- Covers the upper port quarter of a submersible's tail; water stands on both sides of it.
- Datum: hull axis; x aft from the last frame, y to port, z up.
- At x = 0 it continues a section 1,006 half wide and 760 high, shoulder radius 260, with a 4 mm seam. At x = 2,180 the tail closes round a housing of radius 55.
- Inner borders: a fin's face at y = 5, a shelf's top at z = -27.5.
- M6 screws: at x = 25, on deck at y = 420 and 680, on the side at z = 360, 230, 160 and 0; on top at x = 880 and 1,900, y = 35.
- Two 40 mm bosses come out at x = 0, z = 476 and 415. A 219 mm tube opens sideways at x = 1,380, z = 170; its mouth, cut to the taper, lies up to 25 inside the skin.
- Sun, salt, wave slap. It comes off for service. One a year.

For one panel, a plug and a heated sheet cost far less than a laminating mould. ASA stands sun and salt without paint. The sheet is 6 thick.

A short straight part at the frame has 1.1° of draft, so that the panel leaves the plug. A rounded knuckle, from about x = 52 to 268, leads into a plain taper. The taper ends in a near circle of radius 70; inside the 6 mm wall, that still clears the housing by about 8.

The edges stop 0.6 from fin and shelf. Screw holes at the frame are 7. The bosses stand in the seam, so this panel has only half of each 52 mm hole and can be lifted away past them. The tube has a 226 mm opening, 3.5 clear all round.

Sun: ASA grows about 0.08 mm per metre and kelvin more than the steel under it. From the screws at x = 25 to the one at x = 1,900, 30 K make 0.08 x 1.875 x 30 = 4.5 mm, and round 7 mm holes would allow 1. The sheet would bow, and crack at the holes. So every screw aft of the frame has a slot, 7 x 17 along the boat, which allows 5.5 each way. These screws are only snug, and thread locker keeps them. It goes sparingly into the tabs' threads before the panel is put on, since wet locker can crack ASA.

Wave slap: the lower edge needs screws aft of x = 25. At x = 880 the side is flat for 350 above that edge. Taken as a strip 6 thick, with a modulus of 2,000 MPa and a free edge, it would give 0.001 x 350^4 / (8 x 2,000 x 18) = 52 mm under only 1 kPa. So six M6 screws hold it at z = 0, every 300 from x = 300 to 1,800. The top edge, beside the fin, needs more than the screws at x = 880 and 1,900. At x = 1,220 the top is flat for 350 from that edge and would give as much; further forward the flat is wider, and would give more. So five more M6 screws hold it at y = 35, at x = 100, 360, 620, 1,220 and 1,560.

Between screws along fin and shelf, 340 apart at most, an edge gives 5 x 0.001 x 340^4 / (384 x 2,000 x 18) = 5 mm. The fore edge spans 392, from the screw at x = 100 to the one at y = 420, and by the same sum gives about 9 mm. The middle of the top still dishes: the largest disc in its flat, 310 in radius and with a plate stiffness of 41,000 N mm, gives about 4 x 0.001 x 310^4 / (64 x 41,000) = 14 mm. That makes 3 MPa, and ASA bears ten times as much.

The shelf's designer is asked for six welded tabs at these screws, and the fin's designer for five more: each 50 long, 6 thick and tapped M6, flat against the inside of the sheet. The one at x = 100 lies under the knuckle, and slopes 4.6° down aft.

The part in CadQuery (millimetres):

```python
"""Port upper tail panel. Here x points forward, and the last frame stands at x = -2120; y and z are as in the brief."""

import math
import cadquery as cq


def sin(degrees):
    return math.sin(math.radians(degrees))


def cos(degrees):
    return math.cos(math.radians(degrees))


def tan(degrees):
    return math.tan(math.radians(degrees))


def polar(radius, angle):
    return radius * cos(angle), radius * sin(angle)


def at(origin, z):
    """The plane at origin whose Z points along z, and whose X points toward the bow."""
    z = cq.Vector(*z).normalized()
    return cq.Plane(origin, cq.Vector(1, 0, 0) - z * z.x, z)


CLEAR = 7  # for M6
BEAM_HALF, DECK, BELLY, SHOULDER_R = 1006, 760, -680, 260
TUMBLE_Z, TUMBLE_R, TUMBLE, BILGE_R = -345, 600, 12, 50
SEAM_Z = 195
PANEL_T, SEAM = 6, 2  # wall, half of a seam's width
FRAME_X = -2120
TAIL = (-2280, -4300, 64, 108)  # the knuckle, the end and its radius, half the knuckle's length
PANEL_TRIM, DRAFT = 6, 1.1  # the formed ends are trimmed by so much; their straight part has draft
SCREW_ROW = 25
DECK_SCREWS, SIDE_SCREWS = (420, 680), (360, SEAM_Z + 35, SEAM_Z - 35, 0)
RAIL_BOSS_Z = 476
EYE_BOSS_Z = 415
FRAME_BOSS_HOLE = 52
TAIL_TAB_X = (-2480, -2740, -3000, -3340, -3680, -4020)
TAIL_TAB_Y = 35
KNUCKLE_SCREW = at((-2220, TAIL_TAB_Y, 757.6), (-0.08, 0, 1))  # the fin's foremost, where the skin is rounded
SHELF_TAB_X = [-2420 - 300 * k for k in range(6)]
SLOT = 17  # the sheet grows along the boat by up to 5 more than the steel; screws in slots are only snug
TUNNEL_D = 219
TAIL_T = 10
SHELF_Z = -32.5
TUNNEL_X = -3500
TUNNEL_Z = 170


def drill(diameter, point, way, depth):
    """A plain hole that starts at the point."""
    return cq.Workplane(at(point, way)).circle(diameter / 2).extrude(depth)


def tumble_y(z):
    """Half the fairing's width at z on its inward-leaning lower flat."""
    return BEAM_HALF + (z - TUMBLE_Z + TUMBLE_R * tan(TUMBLE / 2)) * tan(TUMBLE)


SCREW_LINE = [(y, DECK, 90) for y in DECK_SCREWS] + [(BEAM_HALF, z, 0) for z in SIDE_SCREWS]


def skin_section(x, share, rate, radius, inset):
    """The fairing's outline at x, `share` of the way from the midship section to a circle; rate is the share per millimetre."""
    bilge_z = BELLY + BILGE_R
    bilge_y = tumble_y(bilge_z - BILGE_R * sin(TUMBLE)) - BILGE_R * cos(TUMBLE)
    shoulder = (BEAM_HALF - SHOULDER_R, DECK - SHOULDER_R, SHOULDER_R)
    corners = [
        (*shoulder, 90, 60),
        (*shoulder, 60, 30),
        (*shoulder, 30, 0),
        (BEAM_HALF - TUMBLE_R, TUMBLE_Z, TUMBLE_R, 0, -TUMBLE),
        (bilge_y, bilge_z, BILGE_R, -TUMBLE, -38),
        (bilge_y, bilge_z, BILGE_R, -38, -64),
        (bilge_y, bilge_z, BILGE_R, -64, -90),
    ]
    arcs = []
    for y, z, r, start, end in corners:
        arcs.append([])
        for angle in (start, (start + end) / 2, end):
            slope = (y * cos(angle) + z * sin(angle) + r - radius) * rate
            u, v = polar(r + (radius - r) * share - inset * math.hypot(1, slope), angle)
            arcs[-1].append(cq.Vector(x, y * (1 - share) + u, z * (1 - share) + v))
    arcs += [[cq.Vector(p.x, -p.y, p.z) for p in arc[::-1]] for arc in arcs[::-1]]
    edges = []
    for arc, following in zip(arcs, arcs[1:] + arcs[:1]):
        edges.append(cq.Edge.makeThreePointArc(*arc))
        if (following[0] - arc[2]).Length > 0.01:
            edges.append(cq.Edge.makeLine(arc[2], following[0]))
    return cq.Wire.assembleEdges(edges)


def skin(inset):
    """The solid inside the tail's skin: a drafted part, a rounded knuckle and a taper to a circle."""
    knuckle, tip, radius, blend = TAIL
    rate = 0.995 / (knuckle - tip)
    bend = [
        skin_section(
            knuckle - blend * (2 * t - 1),
            rate * blend * t * t,
            rate * t,
            radius,
            inset + 2 * blend * tan(DRAFT) * t * (1 - t) ** 2,
        )
        for t in (0, 0.25, 0.5, 0.75, 1)
    ]
    first = skin_section(knuckle + blend + 110, 0, 0, radius, inset - 110 * tan(DRAFT))
    last = skin_section(tip, 0.995, rate, radius, inset)
    lofts = [
        cq.Solid.makeLoft([first, bend[0]], True),
        cq.Solid.makeLoft(bend),
        cq.Solid.makeLoft([bend[-1], last], True),
    ]
    faces = [cq.Face.makeFromWires(first), cq.Face.makeFromWires(last)]
    faces += [face for loft in lofts for face in loft.Faces() if face.BoundingBox().xlen > 1]
    return cq.Solid.makeSolid(cq.Shell.makeShell(faces)).fix()


def skin_edge(x, width):
    """How far the tail's skin stands from the axis at x, on the side where it stands `width` from it amidships."""
    knuckle, tip, radius, _ = TAIL
    return width - (width - radius) * 0.995 * (x - knuckle) / (tip - knuckle)


def tail_screws():
    """Where the panel is screwed to the fin, on its flat top."""
    aft, fore = TAIL_TAB_X[-1], TAIL_TAB_X[0]
    normal = (skin_edge(aft, DECK) - skin_edge(fore, DECK), 0, fore - aft)
    return [at((x, TAIL_TAB_Y, skin_edge(x, DECK)), normal) for x in TAIL_TAB_X]


def shelf_screws():
    """Where the panel is screwed to the shelf's tabs, on its flat side at z = 0."""
    aft, fore = SHELF_TAB_X[-1], SHELF_TAB_X[0]
    normal = (skin_edge(aft, BEAM_HALF) - skin_edge(fore, BEAM_HALF), fore - aft, 0)
    return [at((x, skin_edge(x, BEAM_HALF), 0), normal) for x in SHELF_TAB_X]


def screw_slot(place):
    """A slot along the boat, through the skin at the place; the cut starts 5 outside it.

    Its round ends are cut in facets, within 0.07 of round: on the large freeform skin, a cut can miss a small cylinder.
    """
    r, corners = CLEAR / 2, []
    for k in range(16):
        u, v = polar(r / cos(11.25), 22.5 * k + 11.25)
        corners.append((u + math.copysign(SLOT / 2 - r, u), v))
    return cq.Workplane(place).workplane(offset=5).polyline(corners).close().extrude(-20)


# The part of the tail's skin between two widths and two heights
x0, x1 = TAIL[1] + PANEL_TRIM, FRAME_X - SEAM
y0, y1 = TAIL_T / 2 + 0.6, 1100
z0, z1 = SHELF_Z + TAIL_T / 2 + 0.6, 800
bounds = cq.Workplane("XY").box(x1 - x0, y1 - y0, z1 - z0, centered=False).translate((x0, y0, z0))
part = cq.Workplane(obj=skin(0)).intersect(bounds).cut(skin(PANEL_T))

# Panel screws along the last frame
for y, z, angle in SCREW_LINE:
    u, v = polar(1, angle)
    part = part.cut(drill(CLEAR, (FRAME_X - SCREW_ROW, y + 2 * u, z + 2 * v), (0, -u, -v), 20))

for place in [KNUCKLE_SCREW, *tail_screws(), *shelf_screws()]:
    part = part.cut(screw_slot(place))

# Frame bosses at the seam
for z in (RAIL_BOSS_Z, EYE_BOSS_Z):
    part = part.cut(drill(FRAME_BOSS_HOLE, (FRAME_X, BEAM_HALF + 5, z), (0, -1, 0), 20))

# Tunnel
part = part.cut(drill(TUNNEL_D + 7, (TUNNEL_X, 0, TUNNEL_Z), (0, 1, 0), 700))

result = part
```
